- Right half of a bracket that turns with a micro servo and carries an ultrasonic ranger. The pan axis is z, y points forward, and the left half meets it at x = 0.
- Servo, upside down: body x = ±5.9, y = -5.9 to 16.3; ears y = -10.8 to 21.2, z = 5 to 7.5. The two halves must grip it.
- Ranger board: upright, 45 x 20 x 1.4 mm, centre at z = 11.5, back at y = 26.2. Chips stand 1.7 proud of its back; the rim is bare but for the pin header at the middle of its top, x = ±5.1 from z = 18.5 up, which stands 3.3 proud.
- For a later camera: a second such servo between the halves, output along x at y = 30, z = 27.5. Its boss is 11.5 across, with a lobe toward the body's long end that reaches 8.8 mm from the output, and its one-armed horn has a 7 mm hub and reaches 15 mm.
- Keep above z = 0, as boards lie just below.
- The ranger weighs 8.5 g. 20,000 a year.

Everything this arm holds is light, so it is a thin ABS moulding, drawn sideways and drafted from its outer face toward the middle.

Its frame encloses half the servo's body and ears. It ends 0.2 mm short of the middle, so two screws from the other half, in 1.5 mm pilot holes, clamp the servo before the halves touch.

At the front a ledge carries the ranger's lower edge, and two pads bear on the bare rim of its back. Between the pads the frame stays 2.2 mm behind the board, 0.5 clear of the chips. A window in the arm lets a tie pass round the board.

The arm itself is 2.3 mm thick and stands at x = 13, on a shelf with two small ribs. Its tip steps out by 2.7 mm to make room for the second servo between the arms. A hollow inside takes that servo's boss, and a pocket 1.8 mm deep outside takes its horn, which then turns the servo against the arm. The ranger is in that servo's way, though: with the servo upright, its lower ear reaches down to z = 16.7, 4.8 mm below the top of the board, and runs into it. No shape of this arm cures that, as the brief fixes the places of both. The ranger could sink by only 1.5 mm before it reached z = 0. With its lower ear cut off, the servo would stand just 0.1 mm above the board, and its body would strike the board on leaning back.

So the choice is the lead engineer's. Either the ranger comes off before the second servo goes on, which this arm allows, or the brief moves the output. The ear's corner is 12.3 mm from the output, so to swing over the board it needs the output at z = 33.8, 6.3 mm higher, in both halves; the plugs on the ranger's header need room besides.

CAD program (CadQuery, mm):

```python
"""Right arm."""

import math
import cadquery as cq

DRAFT = 0.6  # on moulded walls, degrees
SHUT_OFF = 3  # on edges along which the halves of a mould shut on each other, degrees
HORN_HUB = 7
SERVO_L = 22.2
SERVO_W = 11.8
SERVO_AXIS = 5.9
SERVO_EARS = 32
SERVO_EAR_T = 2.5
SERVO_MID = SERVO_L / 2 - SERVO_AXIS
FRAME_Y, FRAME_X, FRAME_H, SHELF_Z, EAR_Z = (-13.5, 24), 9.3, 10, 7.3, 7.5
ARM_X, ARM_T, ARM_NECK, ARM_CREST, PIVOT, PIVOT_R = 13, 2.3, 22.5, (14.5, 30.5), (30, 27.5), 5
ARM_WINDOW = [(18.7, 12.7), (18.7, 23.5), (14.7, 23.5), (3.3, 15.2), (3.3, 12.7)]
ARM_SCREWS, ARM_RIBS = [(-9.8, 2.5), (20.2, 2.5)], (-3, 13.5)
ARM_CORE = (24, 3.1)  # a cored hole behind the ranger's seat
ARM_SPLIT = 0.2  # each arm ends short of the middle, so that the screws clamp the servo
HORN_STEP = 2.7
RANGER_SIZE = (45, 20)
RANGER_T = 1.4
RANGER_Z = 11.5
RANGER_CHIP = 1.7
RANGER_Y, RANGER_PAD = FRAME_Y[1] + RANGER_CHIP + 0.5, 4  # it stands on a ledge, and pads on the arms bear on its bare rim


def lean(height, angle=DRAFT):
    return abs(height) * math.tan(math.radians(angle))


def drafted(outline, depth, angle=DRAFT):
    """Extrude a wire along x with drafted walls and sharp corners. It narrows if the angle is positive."""
    end = outline.offset2D(-lean(depth, angle), "intersection")[0]
    return cq.Workplane(obj=cq.Solid.makeLoft([outline, end.translate(cq.Vector(depth, 0, 0))]))


def post(d, foot, tip, at):
    """A drafted round post along x, or the core pin of a hole: d across at its tip."""
    height = tip - foot
    return cq.Workplane(
        obj=cq.Solid.makeCone(d / 2 + lean(height), d / 2, abs(height), cq.Vector(foot, *at), cq.Vector(height, 0, 0))
    )


def arm_section():
    """Frame, shelf and arm, seen from the front: (x, z)."""
    out = ARM_X + ARM_T
    return [(ARM_SPLIT, -1), (FRAME_X, -1), (FRAME_X, SHELF_Z - lean(ARM_X - FRAME_X, SHUT_OFF)), (ARM_X - 0.3, SHELF_Z), (out, FRAME_H + 0.6), (out, 40), (ARM_X, 40), (ARM_X, FRAME_H + 1),
        (ARM_X - 1, FRAME_H), (ARM_SPLIT, FRAME_H - lean(ARM_X))]


def servo_pocket():
    """Half of the SG90's body and ears."""
    x = SERVO_W / 2
    body = cq.Workplane("YZ", origin=(x, SERVO_MID, FRAME_H / 2)).rect(SERVO_L + 0.3, FRAME_H + 2)
    ears = cq.Workplane("YZ", origin=(x, SERVO_MID, EAR_Z - SERVO_EAR_T / 2)).rect(SERVO_EARS + 0.3, SERVO_EAR_T + 0.2)
    return drafted(body.val(), -x, -DRAFT).union(drafted(ears.val(), -x, -DRAFT))


def bracket_arm():
    """What both arms share, drawn as the right one. It is drafted from its outer face toward the middle."""
    rear, front = FRAME_Y
    y, z = PIVOT
    low, high, face = RANGER_Z - RANGER_SIZE[1] / 2, RANGER_Z + RANGER_SIZE[1] / 2, RANGER_Y + RANGER_T
    lost = lean(ARM_X + ARM_T - FRAME_X)  # to the draft, where the ledge and the lower pad begin
    seat = [(face, 0), (face, low + lost), (RANGER_Y + lost, low + lost), (RANGER_Y + lost, low + RANGER_PAD), (front, low + RANGER_PAD + 0.5), (front, high - RANGER_PAD - 1.5),
            (RANGER_Y, high - RANGER_PAD - 1), (RANGER_Y, high - 1), (front, high - 0.5)]
    side = (
        cq.Workplane("YZ", origin=(ARM_X + ARM_T, 0, 0))
        .polyline([(y, z + PIVOT_R), ARM_CREST, (rear, FRAME_H + 0.8), (rear, 0), *seat, (front, ARM_NECK), (y, z - PIVOT_R)])
        .threePointArc((y + PIVOT_R, z), (y, z + PIVOT_R))
        .close()
        .val()
    )
    side = side.fillet2D(1.2, [v for v in side.Vertices() if v.Center().y < front - 1])
    section = cq.Workplane("XZ").polyline(arm_section()).close().extrude(50, both=True)
    window = cq.Workplane("YZ", origin=(ARM_X, 0, 0)).polyline(ARM_WINDOW).close().extrude(ARM_T).edges("|X").fillet(0.8)
    arm = drafted(side, -ARM_X - ARM_T).intersect(section).cut(window)
    for rib in ARM_RIBS:
        arm = arm.union(
            cq.Workplane("XZ", origin=(0, rib, 0))
            .polyline([(FRAME_X - 0.5, SHELF_Z - 3), (FRAME_X + 2.8, SHELF_Z + 0.3), (FRAME_X - 0.5, SHELF_Z + 0.3)])
            .close()
            .extrude(0.6, both=True)
        )
    return arm.cut(servo_pocket()).cut(post(1.8, 0, FRAME_X - 2.5, ARM_CORE))


def teardrop(r, tail_r, x):
    """Outline of a single-arm horn, pointing back from the pivot."""
    return (
        cq.Workplane("YZ", origin=(x, *PIVOT))
        .moveTo(0, r)
        .lineTo(-13.5, tail_r)
        .threePointArc((-13.5 - tail_r, 0), (-13.5, -tail_r))
        .lineTo(0, -r)
        .threePointArc((r, 0), (0, r))
        .close()
        .val()
    )


ARM_TIP = ARM_X + ARM_T


def tilt_servo_room():
    """Inside the right arm's tip: room for the gear boss of a tilt servo, and the hollow behind the horn's pocket."""
    depth = ARM_T + 1
    upper = cq.Workplane("YZ", origin=(ARM_TIP, *PIVOT)).center(0, 5).rect(20, 10).val()
    return (
        post(2 * 9.1, ARM_TIP - depth, ARM_TIP, PIVOT)
        .intersect(drafted(upper, -depth, -DRAFT))
        .union(post(SERVO_W + 0.6, ARM_TIP - depth, ARM_TIP, PIVOT))
        .union(drafted(teardrop(2, 1.5, ARM_TIP), -depth, -DRAFT))
    )


face = ARM_TIP + HORN_STEP
arm = bracket_arm().cut(tilt_servo_room())
arm = arm.union(drafted(teardrop(PIVOT_R, 3, ARM_TIP), HORN_STEP + 1.8))
arm = arm.cut(drafted(teardrop(PIVOT_R - 1.1, 2.05, face), 1.8, -DRAFT))  # pocket for the tilt servo's horn
arm = arm.cut(post(HORN_HUB + 0.1, face, ARM_TIP, PIVOT))
arm = arm.cut(
    cq.Workplane("YZ", origin=(face, *PIVOT)).pushPoints([(-7, 0), (-11, 0)]).circle(0.8).extrude(-HORN_STEP)
)
for screw in ARM_SCREWS:
    arm = arm.cut(post(1.5, 0, FRAME_X - 1.5, screw))

result = arm
```
